This part closes the front of a 4 kW servo motor and carries the whole motor on the machine; 3,000 are needed a year. Measured back from the mounting face, it must hold a bearing liner 106 mm across from 6 to 30.8 mm, with a bearing 25 mm wide in it and a circlip on the shaft just ahead, 56 mm across its lugs, and meet the frame at 18 mm, where the frame is bored 158 H7 and has four M10 threads at (-78, 44) mm from the axis, looking at the mounting face, and at each quarter turn. The machine offers a 114.3 mm pilot bore and four M12 threads on a 200 mm circle, with 100 mm free to each side. A shaft of 42 to 45 mm passes through, and a bearing keeper needs four M5 threads on a 118 mm circle. The bearing brings 2.8 kN sideways and up to 810 N endways, the motor 107 N m. Coolant must not enter at the frame joint.

The part joins three round fits that must run true, so it is one piece: a gravity die casting in A356, turned on both sides. The die parts near the flange face, and turned faces carry 1.5 mm of stock.

The flange is 180 mm square and 18 mm thick. The M10 heads sink 11 mm into it, so they stay below the mounting face and still have 7 mm of metal under them. Behind the flange, a trough between bearing hub and spigot leaves an 8.5 mm web, and eight ribs 5 to 6 mm thick carry the bearing load across it.

The 9 mm long spigot has an O-ring groove 1.55 mm deep. With a 2 mm cord and 0.03 mm of radial play, the ring is squeezed by 21 %. The hub ends 0.2 mm short of the 25 mm bearing, so the keeper clamps the bearing and not the casting.

The model, in build123d:

```python
"""Front bracket. The mounting face is at z = 0 and Z points forward, out of it, so what lies behind the face has a negative z."""

import functools
import math
from build123d import *

DRAFT = 1.2
CAST_STOCK = 1.5
LEAD_IN = 0.5
SPIGOT_PLAY = 0.06
GROOVE_W = 2.7
GROOVE_DEPTH = 1.55
FLANGE, FLANGE_T, FLANGE_DIAGONAL, FLANGE_CORNER = 180, 18, 230, 30
MOUNT_PCD, MOUNT_HOLE, MOUNT_SPOT, FLANGE_EDGE = 200, 13.5, (25, 0.5), 1.5
FIXTURE_AT, FIXTURE_HOLE = (-56, 81), (6, 8)  # blind holes in the flange face, beside the mounting holes; their depth
PILOT_D, PILOT_H = 114.3, 3.2
RELIEF_R, RELIEF_DEPTH = (62, 76), 0.5
POCKET_R, POCKETS, POCKET_RIB = (31, 52), 8, 5  # in the pilot's face
FRONT_WEB, FRONT_RIB, FRONT_RIBS, FRONT_RIM_R = 9, 5, 8, 74
FRONT_HUB_R, FRONT_SPIGOT_L, SHAFT_HOLE = 58, 9, 46
BOLT_AT = (-78, 44)
BOLT_HOLE = 11
BOLT_BORE = 17
BOLT_SUNK = 11
FRONT_SEAT_D = 158
FRONT_BEARING = (45, 100, 25)
FRONT_BEARING_AT = 6
LINER_WALL = 3
KEEPER_NIP = 0.2
KEEPER_PCD = 118
KEEPER_THREAD = 13.5
FRONT_BEARING_END = FRONT_BEARING_AT + FRONT_BEARING[2]
PITCH = {3: 0.5, 4: 0.7, 5: 0.8, 8: 1.25, 10: 1.5}


def spun(point, angle):
    c, s = polar(1, angle)
    return point[0] * c - point[1] * s, point[0] * s + point[1] * c


def circle_of(diameter, count, start=0):
    return [polar(diameter / 2, start + 360 * k / count) for k in range(count)]


BOLTS = [spun(BOLT_AT, 90 * k) for k in range(4)]
FIXTURE_HOLES = [spun(FIXTURE_AT, 90 * k) for k in range(4)]
MOUNT_HOLES, KEEPER_SCREWS = circle_of(MOUNT_PCD, 4, 45), circle_of(KEEPER_PCD, 4, 45)


def half_section(points):
    """A half section (radius, z), to be revolved about Z."""
    with BuildSketch(Plane.XZ) as sketch:
        Polygon(*points, align=None)
    return sketch.sketch


def tube_section(bore, outside, z0, z1, edge=0.0):
    a, b = bore / 2, outside / 2
    if not edge:
        return half_section([(a, z0), (b, z0), (b, z1), (a, z1)])
    return half_section([(a + edge, z0), (b - edge, z0), (b, z0 + edge), (b, z1 - edge), (b - edge, z1), (a + edge, z1), (a, z1 - edge), (a, z0 + edge)])


def roots(part, z0, z1):
    """The edges along which the last feature meets the body, between two heights."""
    return part.edges(Select.NEW).filter_by(lambda edge: z0 + 0.01 < edge.center().Z < z1 - 0.01)


def drill_depth(d, thread):
    return thread + 1.6 * PITCH[d]


@functools.cache
def blind_thread(d, thread):
    """What drill and tap take out below z = 0: the thread at its major diameter, the core hole and its point."""
    core, depth = (d - PITCH[d]) / 2, drill_depth(d, thread)
    with BuildPart() as part:
        revolve(half_section([(0, 0), (d / 2, 0), (d / 2, -thread), (core, -thread), (core, -depth), (0, -depth - core / math.tan(math.radians(70)))]), Axis.Z)
    return part.part


def under(x, y, z):
    """A place on a face that looks along -Z."""
    return Location((x, y, z), (180, 0, 0))


FRONT_LINER_D = FRONT_BEARING[1] + 2 * LINER_WALL
FRONT_HUB_END = FRONT_BEARING_END - KEEPER_NIP
FRONT_SPIGOT_R, FRONT_SPIGOT_END = (FRONT_SEAT_D - SPIGOT_PLAY) / 2, FLANGE_T + FRONT_SPIGOT_L
FRONT_GROOVE_AT = FLANGE_T + 3
CLIP_ROOM = (41, FRONT_BEARING_AT - 2.5)
FLANGE_FACE = [(PILOT_D / 2 - LEAD_IN, PILOT_H), (PILOT_D / 2, PILOT_H - LEAD_IN), (PILOT_D / 2, 0), (FLANGE_DIAGONAL / 2 + 2, 0)]
FRONT_SPIGOT = [(FRONT_SPIGOT_R - 1, -FRONT_SPIGOT_END), (FRONT_SPIGOT_R, 1 - FRONT_SPIGOT_END), (FRONT_SPIGOT_R, -FLANGE_T), (FLANGE_DIAGONAL / 2 + 2, -FLANGE_T)]
FRONT_BORE = [(FRONT_LINER_D / 2 + LEAD_IN, -FRONT_HUB_END), (FRONT_LINER_D / 2, LEAD_IN - FRONT_HUB_END), (FRONT_LINER_D / 2, -FRONT_BEARING_AT),
              (CLIP_ROOM[0], -FRONT_BEARING_AT), (CLIP_ROOM[0], -CLIP_ROOM[1]), (SHAFT_HOLE / 2, -CLIP_ROOM[1]), (SHAFT_HOLE / 2, PILOT_H + 2)]


@functools.cache
def front_casting():
    """The front bracket as cast; the die parts at the stock on the flange face."""
    s, top = CAST_STOCK, PILOT_H + CAST_STOCK
    with BuildPart() as part:
        with BuildSketch(Plane(under(0, 0, s))):
            RectangleRounded(FLANGE, FLANGE, FLANGE_CORNER)
        extrude(amount=FLANGE_T + 2 * s, taper=DRAFT)
        revolve(half_section([(0, s), (PILOT_D / 2 + s + 0.3, s), (PILOT_D / 2 + s, top), (0, top)]), Axis.Z)
        revolve(half_section([(RELIEF_R[0] - 1, s), (RELIEF_R[0], -RELIEF_DEPTH), (RELIEF_R[1] - 0.5, -RELIEF_DEPTH), (RELIEF_R[1] + 0.5, s)]), Axis.Z, mode=Mode.SUBTRACT)
        with BuildSketch(Plane(under(0, 0, top))) as pockets:
            Circle(POCKET_R[1])
            Circle(POCKET_R[0], mode=Mode.SUBTRACT)
            with PolarLocations(0, POCKETS // 2, angular_range=180):
                Rectangle(PILOT_D, POCKET_RIB, mode=Mode.SUBTRACT)
            fillet(pockets.vertices(), 3)
        extrude(amount=top, taper=5, mode=Mode.SUBTRACT)
        rim, hub = -FRONT_SPIGOT_END - s, -FRONT_HUB_END - s
        revolve(half_section([(0, -FLANGE_T), (FRONT_SPIGOT_R + s + 0.4, -FLANGE_T), (FRONT_SPIGOT_R + s, rim), (0, rim)]), Axis.Z)
        with BuildSketch(Plane.XZ) as trough:
            Polygon((0, rim), (FRONT_RIM_R, rim), (FRONT_RIM_R - 0.7, -FRONT_WEB), (0, -FRONT_WEB), align=None)
            fillet(trough.vertices().group_by(Axis.Y)[-1].sort_by(Axis.X)[-1], 3)
        revolve(axis=Axis.Z, mode=Mode.SUBTRACT)
        with BuildPart() as boss:
            with BuildSketch(Plane.XY.offset(hub)) as ears:
                Circle(FRONT_HUB_R - 1)
                with Locations(*KEEPER_SCREWS):
                    Circle(6.2)
                fillet([v for v in ears.vertices() if abs(math.hypot(v.X, v.Y) - FRONT_HUB_R + 1) < 0.01 and abs(v.Y) > 1], 4)
            extrude(amount=-hub - FRONT_WEB + 3)
            draft(boss.faces().filter_by(GeomType.CYLINDER), Plane(under(0, 0, hub)), 2)
        fillet(roots(part, hub, 0), 2)
        with BuildSketch(Plane(under(0, 0, -FRONT_WEB + 3))):
            with PolarLocations((FRONT_HUB_R + FRONT_RIM_R) / 2 - 0.5, FRONT_RIBS, 180 / FRONT_RIBS):
                Rectangle(FRONT_RIM_R - FRONT_HUB_R + 6, FRONT_RIB + 1)
        extrude(amount=FLANGE_T - FRONT_WEB + 3, taper=2)
        bore, hole = FRONT_LINER_D / 2 - s, SHAFT_HOLE / 2 - s
        revolve(half_section([(0, hub), (bore, hub), (bore - 0.8, -FRONT_BEARING_AT - s), (CLIP_ROOM[0] - s, -FRONT_BEARING_AT - s), (CLIP_ROOM[0] - 2 * s, -CLIP_ROOM[1] - s),
                         (hole, -CLIP_ROOM[1] - s), (hole - 0.4, s), (hole, top), (0, top)]), Axis.Z, mode=Mode.SUBTRACT)
    return part.part


far = FLANGE_FACE[-1][0]
with BuildPart() as part:
    add(front_casting())
    revolve(half_section([(0, PILOT_H), *FLANGE_FACE, (far, 10), (0, 10)]), Axis.Z, mode=Mode.SUBTRACT)
    revolve(half_section([(FRONT_RIM_R - 3, -FRONT_SPIGOT_END), *FRONT_SPIGOT, (far, -40), (FRONT_RIM_R - 3, -40)]), Axis.Z, mode=Mode.SUBTRACT)
    revolve(half_section([(0, -40), (FRONT_RIM_R, -40), (FRONT_RIM_R, -FRONT_HUB_END), *FRONT_BORE, (0, FRONT_BORE[-1][1])]), Axis.Z, mode=Mode.SUBTRACT)
    revolve(tube_section(2 * (FRONT_SPIGOT_R - GROOVE_DEPTH), FRONT_SEAT_D + 1, -FRONT_GROOVE_AT - GROOVE_W, -FRONT_GROOVE_AT), Axis.Z, mode=Mode.SUBTRACT)
    fillet([e for z in (0, -FLANGE_T) for e in part.edges().filter_by_position(Axis.Z, z - 0.01, z + 0.01) if e.position_at(0.5).length > FLANGE / 2 - 1], FLANGE_EDGE)
    with Locations(*[under(x, y, -FLANGE_T) for x, y in MOUNT_HOLES]):
        CounterBoreHole(MOUNT_HOLE / 2, MOUNT_SPOT[0] / 2, MOUNT_SPOT[1])
    with Locations(*FIXTURE_HOLES):
        Hole(FIXTURE_HOLE[0] / 2, FIXTURE_HOLE[1])
    with Locations(*BOLTS):
        CounterBoreHole(BOLT_HOLE / 2, BOLT_BORE / 2, BOLT_SUNK)
    with Locations(*[under(x, y, -FRONT_HUB_END) for x, y in KEEPER_SCREWS]):
        add(blind_thread(5, KEEPER_THREAD), mode=Mode.SUBTRACT)

result = part.part
```
